We need the piece that turns a toy robot's leg: driven at its rim, with the leg's pin 5 mm off its axis. The same piece serves left and right, 200,000 a year.

Distances are from the housing's side face, outward.
- Axle: a fixed pin with a 5 mm collar up to 0.8 mm, then a 3.3 mm journal. Two barbs, 4.14 mm across, begin 3.75 mm beyond the collar; the tip is 5.05 mm beyond it. The piece clicks on and turns.
- Idler, 14.4 mm away: 12 teeth, module 0.8, 20 degrees, shift +0.3, 11.6 mm over the tips, from 1.3 to 4.3 mm. Below the teeth is a 12 mm flange. Run at half its speed. It has no catch of its own, so keep it on its post.
- Leg pin: a hexagon end, 3.65 mm over the corners and 3.45 mm long, pressed in from outside. Its collar seats at 7.9 mm.

Stalled torque is 0.039 N m, so 7.8 N at the leg pin.

Half the idler's speed means 24 teeth. They carry 39 N mm / 9.6 mm = 4.1 N at stall, which moulded ABS bears at this slow speed.

The teeth stand from 1.5 to 4.5 mm, just outside the idler's flange, and overlap it by 1.8 mm. The idler therefore can't leave its post while this piece is on. A plain disc, 21.4 mm across, covers the teeth.

The axle hole is 3.5 mm for a length of 3.6 mm, then opens to 4.5 mm, where the barbs spring out with 0.15 mm of end play. The recess runs out to the face, so the mould forms it without a slide. The leg pin's hole is 6.4 mm deep, in a solid block that joins it to the hub, since the 7.8 N acts there. Elsewhere the back is hollow and leaves 2 mm of disc. A pad raised by 0.7 mm brings the face out to the leg pin's collar.

CAD program (FreeCAD, mm):

```python
"""Crank gear."""

import math
import FreeCAD as App
import Part
from FreeCAD import Vector

GAP = 0.8  # a pin's collar between two links
DRAFT = 1
LEAD_IN = 0.35
HOLE = 3.5
RECESS_D = 4.5  # takes a barb
PIN_LAND = 3.6
MODULE = 0.8
BIG_TEETH = 24
SHIFT = 0.3
BACKLASH = 0.12
DISC_R, DISC_HOLLOW, THROW, TEETH_W, DISC_T = 10.7, 7.2, 5, 3, 2.7
X_SIDE = 13.8
X_GEAR = X_SIDE + GAP
X_TEETH = 15.3
X_DISC = X_TEETH + TEETH_W + DISC_T
X_SHIN = 22.5


def polar(r, angle, about=Vector(0, 0, 0)):
    return about + Vector(r * math.cos(math.radians(angle)), r * math.sin(math.radians(angle)), 0)


def contour(z, *marks):
    """An outline at height z, counter-clockwise: (x, y, r) is a round about that centre."""
    rounds = [(Vector(x, y, z), r) for x, y, r in marks]
    outs = []
    for (a, ra), (b, rb) in zip(rounds, rounds[1:] + rounds[:1]):
        way = math.atan2(b.y - a.y, b.x - a.x) + math.asin((ra - rb) / (b - a).Length)
        outs.append(math.degrees(way) - 90)
    edges = []
    for k, (a, ra) in enumerate(rounds):
        b, rb = rounds[(k + 1) % len(rounds)]
        start, end = outs[k - 1], outs[k]
        middle = start + (end - start) % 360 / 2
        edges.append(Part.Arc(polar(ra, start, a), polar(ra, middle, a), polar(ra, end, a)).toShape())
        edges.append(Part.LineSegment(polar(ra, end, a), polar(rb, end, b)).toShape())
    return Part.Wire(edges)


def prism(wire, height):
    return Part.Face(wire).extrude(Vector(0, 0, height))


def turn(profile, at=(0, 0)):
    """Revolves (r, z) points about a vertical axis."""
    points = [Vector(r, 0, z) for r, z in profile]
    solid = Part.Face(Part.makePolygon(points + points[:1])).revolve(Vector(0, 0, 0), Vector(0, 0, 1), 360)
    return solid.translated(Vector(at[0], at[1], 0))


def pin_hole(at, back, face, land=None):
    """A hole for a pin that enters at the back; a pivot's barb springs out in a recess beyond the land."""
    r, s = HOLE / 2, math.copysign(1, face - back)
    if land:
        end = [(r, back + s * land), (RECESS_D / 2, back + s * land), (RECESS_D / 2 + 0.05, face)]
    else:
        end = [(r, face - s * LEAD_IN), (r + LEAD_IN, face)]
    return turn([(0, back), (r + LEAD_IN, back), (r, back + s * LEAD_IN), *end, (0, face)], at)


def gear(module, teeth, shift, backlash, addendum, dedendum=1.25):
    """A 20 degree involute gear with a tooth on +X."""
    pitch, pressure = module * teeth / 2, math.radians(20)
    base = pitch * math.cos(pressure)
    tip = pitch + module * (addendum + shift)
    root = pitch - module * (dedendum - shift)

    def half(r):
        a = math.acos(min(1, base / r))
        thick = module * (math.pi / 2 + 2 * shift * math.tan(pressure)) - backlash
        return math.degrees(thick / 2 / pitch + math.tan(pressure) - pressure - math.tan(a) + a)

    start = base if base > root + 0.1 else root
    middle = (start + tip) / 2
    edges = []
    for k in range(teeth):
        mid = 360 * k / teeth

        def point(r, side):
            return polar(r, mid + side * half(r))

        if start > root:
            edges.append(Part.LineSegment(point(root, -1), point(start, -1)).toShape())
        edges.append(Part.Arc(point(start, -1), point(middle, -1), point(tip, -1)).toShape())
        edges.append(Part.LineSegment(point(tip, -1), point(tip, 1)).toShape())
        edges.append(Part.Arc(point(tip, 1), point(middle, 1), point(start, 1)).toShape())
        if start > root:
            edges.append(Part.LineSegment(point(start, 1), point(root, 1)).toShape())
        edges.append(Part.LineSegment(point(root, 1), polar(root, mid + 360 / teeth - half(root))).toShape())
    return Part.Wire(edges)


# A large outer gear under its plain disc, cored from behind; z = 0 is the end of its hub.
z0, z1, z2 = X_TEETH - X_GEAR, X_TEETH + TEETH_W - X_GEAR, X_DISC - X_GEAR
face = X_SHIN - GAP - X_GEAR
slope = math.tan(math.radians(DRAFT))

teeth = prism(gear(MODULE, BIG_TEETH, -SHIFT, BACKLASH, 1), TEETH_W).translated(Vector(0, 0, z0))
disc = turn([
    (0, z1), (DISC_R, z1), (DISC_R, z2 - 1.4), (DISC_R - 0.8, z2 - 0.7),
    (8.8, z2 - 0.7), (8.4, z2), (0, z2),
])
crank = teeth.fuse(disc)

depth = z2 - 2 - z0
inset = depth * slope
ring = Part.makeCone(DISC_HOLLOW, DISC_HOLLOW - inset, depth, Vector(0, 0, z0))
keep = Part.makeLoft([
    contour(z0, (0, 0, 2.6), (THROW + 1, 0, 3)),
    contour(z0 + depth, (0, 0, 2.6 + inset), (THROW + 1, 0, 3 + inset)),
], True, True)
crank = crank.cut(ring.cut(keep))

hub = Part.makeCone(2.9 - (z2 - 1) * slope, 2.9, z2 - 1)
link = prism(contour(z2, (0, 0, 3.2), (THROW, 0, 3)), face - z2)
crank = crank.fuse(hub).fuse(link).removeSplitter()

crank = crank.cut(pin_hole((0, 0), 0, face, PIN_LAND))
crank = crank.cut(pin_hole((THROW, 0), face, z0))
for y in (-THROW, THROW):
    crank = crank.cut(Part.makeCylinder(3 / 2, face - 2, Vector(0, y, 2)))

result = crank.removeSplitter()
Part.show(result)
```
